This is the front and body of a 60 mm square servo motor. It joins machine, front bearing and stator. Distances run rearward from the flange face.
- Machine: pilot 50 h7 x 3; four 5.5 holes on a 70 circle; M5 screws with 10 mm washers enter from behind.
- Shaft seal 28 x 4, from -2.5 to 1.5.
- Bearing 35 x 11 from 3, then a 0.2 shim and a DIN 472 circlip.
- Stator: 55.09 diameter, from 24 to 58, held by shrinking; its end insulators start at 17.45.
- Rear shield at 72: 55.46 spigot, 3.5 long; M3 screws at (-16.3, 27), repeated every 90°.
- Terminal box, 30.7 above the axis, centred at 60.9: M2 screws at ±11.3 across and ±7.1 along; a 13 x 4.6 socket through the wall at 65.5; an M3 earth screw 8.5 aside.
- Bearing load 368 N across, 114 N along; torque 3.81 N m.
- IP65, 110 °C, 50,000 a year.

At 50,000 a year a die pays, so flange and body are one A380 pressure casting. Four slides form the flat sides and a channel of 5.6 mm radius down each corner, which lets the washers reach spot faces behind the flange. Between channel and stator 2.3 mm of wall remains.

The bearing sits in a 40.8 mm hub, tied to the outer wall by eight ribs, 1.7 mm thick at the crest. Bearing and stator seats are both turned from the rear. Pilot and seal seat are turned from the front, and the casting has 0.5 mm of stock on the pilot, flange face and rear face. A 1 mm land parts seal from bearing. A relief of 30.5 mm diameter keeps the shoulder on the bearing's outer ring.

The top has a raised pad for the box, with a window for the socket and a boss that lifts the earth screw 1.4 mm. The earth thread goes right through the wall, but it opens inside the sealed box. The shield's M3 threads are blind.

The part in CadQuery (millimetres):

```python
"""Housing."""

import math
import cadquery as cq

FRAME = 60
FLANGE_T = 6
FLANGE_R = 5
BOLT_CIRCLE = 70
BOLT_HOLE = 5.5
PILOT_D = 49.99
PILOT_H = 3
RIM_BORE = 42.6  # inside the pilot's turned rim
SINK = 0.5  # the cast face lies so far below that rim
POCKET_IN, POCKET_OUT, POCKET_SPAN, POCKET_DEPTH = 34.6, 42.4, 68, 3.5
NOTCH_ANGLE, NOTCH_REACH, NOTCH_W, NOTCH_DEPTH = 161, 22.7, 3.6, 1.5
EDGE = 0.3  # broken edges
BODY_L = 72
CHANNEL_R = 5.6  # about the middle of each corner of the flange; an ISO 7089 M5 washer passes down it
SPOT_D = 11.1  # spot face under that washer
FLANGE_BACK_DRAFT, FLANGE_BLEND = 2.5, 1.5
PRY_FROM, PRY_DEPTH = (14.5, 26), 0.8  # a notch in the end of each lug that has no screw, to lever the shield off
LUG_R = 2
STOCK = 0.5  # on cast faces that are turned
DRAFT = 2  # of short cast walls
CORE_D, CORE_DRAFT = 52.4, 1  # the cast bore, at the front wall
ROOT_R = 0.6  # at the foot of the ribs
FRONT_WALL = 4.5
HUB_D, HUB_END = 40.8, 17.1  # round the front bearing
RIBS, RIB_T, RIB_END = 8, 1.8, 14
SEAL_STOP_D, SEAL_STOP_T = 25, 1
RELIEF_D = 30.5  # keeps the shoulder on the outer ring
WINDING_BORE, WINDING_BORE_AT = 53.9, 19
SPIGOT_BORE, SPIGOT_BORE_AT = 55.5, 60
TIE = (-16.3, 27)  # one of four screws in a pinwheel
TIE_THREAD = 7.5
PAD_H, PAD_BLEND = 0.7, 0.6
EARTH, EARTH_BOSS_D, EARTH_BOSS_H = (8.5, 0), 5.6, 1.4  # on the pad, inside the terminal box
FRONT_BEARING, FRONT_BEARING_AT = (15, 35, 11, 21.4, 5.95), 3  # 6202
SEAT_PLAY = 0.01  # H6
SEAL_OD, SEAL_W = 28, 4
SHIM_T = 0.2
BORE_CLIP_GROOVE, BORE_CLIP_SLOT, BORE_CLIP_T = 37, 1.6, 1.5  # DIN 472
STACK_AT = 24
STATOR_D = 55
MOTOR_L = 92
BOX_W = 27.2
BOX_L = 18.8
BOX_R = 1.2
BOX_AT = 60.9
BOX_RECESS = 4.6
BOX_THREAD = 3.4
SOCKET_AT = 65.5
SOCKET_W = 13
SOCKET_T = 4.6
SOCKET_R = 1.7
PITCH = {2: 0.4, 2.5: 0.45, 3: 0.5, 5: 0.8}
SEAL_AT = SINK - PILOT_H
SHIM_AT = FRONT_BEARING_AT + FRONT_BEARING[2]
BORE_CLIP_AT = SHIM_AT + SHIM_T
PAD_TOP = FRAME / 2 + PAD_H
SOCKET_Y = SOCKET_AT - BOX_AT
CORNER = FRAME / 2 - FLANGE_R
BOX_SCREWS = [(sx * (BOX_W - BOX_RECESS) / 2, sy * (BOX_L - BOX_RECESS) / 2) for sx in (-1, 1) for sy in (-1, 1)]


def slope(degrees):
    return math.tan(math.radians(degrees))


def polar(radius, degrees):
    return radius * math.cos(math.radians(degrees)), radius * math.sin(math.radians(degrees))


def swung(point, degrees):
    """A point turned about the origin."""
    x, y = point
    return polar(math.hypot(x, y), math.degrees(math.atan2(y, x)) + degrees)


TIES = [swung(TIE, 90 * k) for k in range(4)]
BOLTS = [polar(BOLT_CIRCLE / 2, 45 + 90 * k) for k in range(4)]
SPOTS = [swung((CORNER, CORNER), 90 * k) for k in range(4)]


def turned(*points):
    """An outline of (radius, z) or (radius, z, corner radius), revolved about Z."""
    outline = cq.Sketch().polygon([p[:2] for p in (*points, points[0])])
    for r, z, *corner in points:
        if corner:
            outline = outline.reset().vertices(cq.selectors.NearestToPointSelector((r, z, 0))).fillet(corner[0])
    return cq.Workplane("XZ").placeSketch(outline.reset()).revolve(360, (0, 0, 0), (0, 1, 0))


def rounded(width, height, radius):
    """A rectangle with rounded corners."""
    return cq.Sketch().rect(width, height).vertices().fillet(radius).reset()


def around(tool, count=4):
    """Copies of a solid, spread evenly about Z."""
    turns = [cq.Location((0, 0, 0), (0, 0, 1), 360 / count * k) for k in range(count)]
    return tool.newObject([tool.val().moved(turn) for turn in turns])


def tapped_holes(points, d, depth):
    """Blind tapped holes along -Z of the workplane: chamfer, thread, tap drill and its point."""
    r, core, drilled = d / 2, (d - PITCH[d]) / 2, depth + 2 * PITCH[d]
    hole = turned((0, 0), (r + 0.2, 0), (r, -0.2), (r, -depth), (core, -depth), (core, -drilled), (0, -drilled - core * slope(31))).val()
    return points.eachpoint(lambda loc: hole.moved(loc), True)


PAD = cq.Plane((0, PAD_TOP, BOX_AT), (-1, 0, 0), (0, 1, 0))


def body_section():
    """A square with a channel down each corner; the channels' walls open by the draft of the die's four slides."""
    root = CORNER - CHANNEL_R / math.sin(math.radians(45 + DRAFT)) / math.sqrt(2)
    mouth = root - (FRAME / 2 - root) * slope(DRAFT)
    channel = [(FRAME / 2, mouth), (root, root), (mouth, FRAME / 2)]
    points = [swung(p, 90 * k) for k in range(4) for p in channel]
    return (
        cq.Sketch()
        .polygon([*points, points[0]])
        .vertices(">X or <X or >Y or <Y")
        .fillet(LUG_R)
        .reset()
        .vertices(cq.selectors.BoxSelector((-CORNER, -CORNER, -1), (CORNER, CORNER, 1)))
        .fillet(CHANNEL_R)
        .reset()
    )


def flanged_body(rear):
    """The body, blended into the back of its flange."""
    tip = math.hypot(CORNER, CORNER) + FLANGE_R
    back = [(r, FLANGE_T + 0.1 + (tip - r) * slope(FLANGE_BACK_DRAFT)) for r in (FRAME, CORNER)]
    reach = FRAME / 2 + 1
    outside = cq.Workplane("XY", origin=(0, 0, -STOCK)).rect(FRAME, FRAME).extrude(rear + STOCK).edges("|Z").fillet(FLANGE_R)
    return (
        turned((0, -STOCK), (FRAME, -STOCK), *back, (0, back[1][1]))
        .union(cq.Workplane("XY").placeSketch(body_section()).extrude(rear))
        .edges(cq.selectors.BoxSelector((-reach, -reach, FLANGE_T), (reach, reach, FLANGE_T + 1)))
        .sort(lambda e: -e.Center().x)
        .fillet(FLANGE_BLEND)
        .intersect(outside)
    )


def pocket_outline(z, inset):
    """The outline of a pocket at this height, its walls moved in by the inset."""
    corner, half = 1.1, POCKET_SPAN / 2
    near, far = POCKET_IN / 2 + corner, POCKET_OUT / 2 - corner  # the middles of the corners
    near_turn, far_turn = (half - math.degrees(math.asin(corner / reach)) for reach in (near, far))
    side = half + 90

    def on_corner(reach, turn, direction):
        (x, y), (dx, dy) = polar(reach, turn), polar(corner - inset, direction)
        return x + dx, y + dy

    left = [on_corner(far, far_turn, a) for a in (far_turn, (far_turn + side) / 2, side)]
    left += [on_corner(near, near_turn, a) for a in (side, (side + near_turn + 180) / 2, near_turn + 180)]
    right = [(x, -y) for x, y in left]
    return (
        cq.Workplane("XY", origin=(0, 0, z))
        .moveTo(*left[0])
        .threePointArc(left[1], left[2])
        .lineTo(*left[3])
        .threePointArc(left[4], left[5])
        .threePointArc((POCKET_IN / 2 + inset, 0), right[5])
        .threePointArc(right[4], right[3])
        .lineTo(*right[2])
        .threePointArc(right[1], right[0])
        .threePointArc((POCKET_OUT / 2 - inset, 0), left[0])
        .close()
        .val()
    )


def housing_casting():
    """Flange, pilot and body as they leave the die."""
    rear, nose, floor = BODY_L + STOCK, -PILOT_H - STOCK, SEAL_AT + SEAL_W - STOCK
    casting = flanged_body(rear)

    pry = (
        cq.Workplane("XY", origin=(PRY_FROM[0] + FRAME / 12, PRY_FROM[1] + FRAME / 12, BODY_L - PRY_DEPTH))
        .placeSketch(rounded(FRAME / 6, FRAME / 6, 1))
        .extrude(PRY_DEPTH + STOCK, taper=-2 * DRAFT)
    )
    casting = casting.cut(around(pry))

    pad = (  # under the terminal box
        cq.Workplane(cq.Plane((0, FRAME / 2, BOX_AT), (1, 0, 0), (0, 1, 0)))
        .placeSketch(rounded(BOX_W + PAD_H, BOX_L + PAD_H, BOX_R + PAD_H / 2))
        .extrude(PAD_H, taper=20)
    )
    pad_foot = cq.selectors.BoxSelector(
        (-BOX_W / 2 - 1, FRAME / 2 - 0.1, BOX_AT - BOX_L / 2 - 1),
        (BOX_W / 2 + 1, FRAME / 2 + 0.1, BOX_AT + BOX_L / 2 + 1),
    )
    casting = casting.union(pad).edges(pad_foot).fillet(PAD_BLEND)
    boss = cq.Solid.makeCone(EARTH_BOSS_D / 2 + 0.1, EARTH_BOSS_D / 2, EARTH_BOSS_H)
    casting = casting.union(cq.Workplane(PAD).pushPoints([EARTH]).eachpoint(lambda loc: boss.moved(loc), True))

    pilot = PILOT_D / 2 + STOCK
    casting = casting.union(
        turned((0, 0), (0, SEAL_AT), (RIM_BORE / 2, SEAL_AT), (RIM_BORE / 2 + 0.1, nose), (pilot - 0.2, nose), (pilot, -STOCK), (pilot, 0))
    )

    bottom = SEAL_AT + POCKET_DEPTH
    pocket = cq.Solid.makeLoft([pocket_outline(SEAL_AT, 0), pocket_outline(bottom, POCKET_DEPTH * slope(6))], True)
    casting = (
        casting.cut(around(cq.Workplane(obj=pocket)))
        .edges(cq.selectors.BoxSelector((-FRAME, -FRAME, bottom - 0.01), (FRAME, FRAME, bottom + 0.01)))
        .fillet(0.6)
    )

    notch = (  # in the rim
        cq.Workplane("XY", origin=(NOTCH_REACH - NOTCH_W / 2, 0, nose))
        .placeSketch(rounded(NOTCH_W, NOTCH_W, 1))
        .extrude(NOTCH_DEPTH + STOCK, taper=6)
        .rotate((0, 0, 0), (0, 0, 1), NOTCH_ANGLE)
    )
    seal = SEAL_OD / 2 - STOCK
    return (
        casting.cut(notch)
        .cut(housing_core())
        .cut(turned((0, SEAL_AT), (seal + 0.1, SEAL_AT), (seal - 0.2, floor, 0.8), (0, floor)))
    )


def housing_core():
    """The room behind the front wall, with the hub and its ribs left standing."""
    rear, lean, shoulder = BODY_L + STOCK, (HUB_END - FRONT_WALL) * slope(DRAFT), FRONT_BEARING_AT + STOCK
    hole, seat, floor = SEAL_STOP_D / 2 - STOCK, FRONT_BEARING[1] / 2 - 0.3, SEAL_AT + SEAL_W - STOCK
    room = turned((0, floor), (hole - 0.2, floor), (hole, shoulder), (seat - lean, shoulder, 0.8), (seat, HUB_END), (HUB_D / 2, HUB_END, 1.2),
                  (HUB_D / 2 + lean, FRONT_WALL, 1.5), (CORE_D / 2, FRONT_WALL, 1.5),
                  (CORE_D / 2 + (rear - FRONT_WALL) * slope(CORE_DRAFT), rear), (0, rear))
    rib = (
        cq.Workplane("XY", origin=((HUB_D + CORE_D) / 4, 0, FRONT_WALL - 1))
        .rect(9, RIB_T + 2 * (RIB_END - FRONT_WALL) * slope(DRAFT))
        .extrude(RIB_END - FRONT_WALL + 1, taper=DRAFT)
    )
    core = room.cut(around(rib, RIBS))
    # the sides of the ribs are the only flat faces that lean by the draft
    flanks = core.faces("%PLANE").filter(lambda f: abs(abs(f.normalAt().z) - slope(DRAFT)) < 0.005).vals()
    roots = [edge for flank in flanks for edge in sorted(flank.Edges(), key=lambda e: e.Center().z)[:-1]]
    return core.newObject(roots).fillet(ROOT_R)


PILOT_CUT = [(PILOT_D / 2 - EDGE, -PILOT_H), (PILOT_D / 2, EDGE - PILOT_H), (PILOT_D / 2, 0)]
SEAL_CUT = [(SEAL_OD / 2 + EDGE, SEAL_AT), (SEAL_OD / 2, SEAL_AT + 0.8), (SEAL_OD / 2, SEAL_AT + SEAL_W), (SEAL_STOP_D / 2, SEAL_AT + SEAL_W)]
FRONT_SEAT_R = (FRONT_BEARING[1] + SEAT_PLAY) / 2
STATOR_CUT = [(SPIGOT_BORE / 2 + 0.35, BODY_L), (SPIGOT_BORE / 2, BODY_L - 1), (SPIGOT_BORE / 2, SPIGOT_BORE_AT), (STATOR_D / 2, SPIGOT_BORE_AT - 1),
              (STATOR_D / 2, STACK_AT), (WINDING_BORE / 2, STACK_AT), (WINDING_BORE / 2, WINDING_BORE_AT)]
BEARING_CUT = [(FRONT_SEAT_R + EDGE, HUB_END), (FRONT_SEAT_R, HUB_END - EDGE), (FRONT_SEAT_R, FRONT_BEARING_AT), (RELIEF_D / 2, FRONT_BEARING_AT),
               (RELIEF_D / 2, SEAL_AT + SEAL_W + SEAL_STOP_T), (SEAL_STOP_D / 2, SEAL_AT + SEAL_W + SEAL_STOP_T)]
BORE_GROOVE_TO = BORE_CLIP_AT + BORE_CLIP_T
EARTH_THREAD = 7.5

housing = (
    housing_casting()
    .cut(turned((0, -FRAME), (0, -PILOT_H), *PILOT_CUT, (FRAME, 0), (FRAME, -FRAME)))
    .cut(turned((0, BODY_L), (FRAME, BODY_L), (FRAME, MOTOR_L), (0, MOTOR_L)))
    .cut(turned((0, SEAL_AT), *SEAL_CUT, *BEARING_CUT[::-1], (0, HUB_END)))
    .cut(turned((0, BODY_L), *STATOR_CUT, (0, WINDING_BORE_AT)))
    .cut(cq.Workplane("XY", origin=(0, 0, BORE_GROOVE_TO - BORE_CLIP_SLOT)).circle(BORE_CLIP_GROOVE / 2).extrude(BORE_CLIP_SLOT))
)
housing = (
    housing.copyWorkplane(cq.Workplane(cq.Plane((0, 0, 0), (1, 0, 0), (0, 0, -1))))
    .pushPoints(BOLTS)
    .cskHole(BOLT_HOLE, BOLT_HOLE + 2 * EDGE, 90, FLANGE_T + 1)
)
housing = (
    housing.cut(cq.Workplane("XY", origin=(0, 0, FLANGE_T)).pushPoints(SPOTS).circle(SPOT_D / 2).extrude(2 * FLANGE_BLEND))
    .cut(tapped_holes(cq.Workplane("XY", origin=(0, 0, BODY_L)).pushPoints(TIES), 3, TIE_THREAD))
    .cut(tapped_holes(cq.Workplane(PAD).pushPoints(BOX_SCREWS), 2, BOX_THREAD))
    # right through the wall
    .cut(tapped_holes(cq.Workplane(PAD).workplane(offset=EARTH_BOSS_H).pushPoints([EARTH]), 3, EARTH_THREAD))
)
# window for the power socket
window = rounded(SOCKET_W, SOCKET_T, SOCKET_R).moved(cq.Location((0, SOCKET_Y, 0)))
housing = housing.cut(cq.Workplane(PAD).placeSketch(window).extrude(-6))

result = housing
```
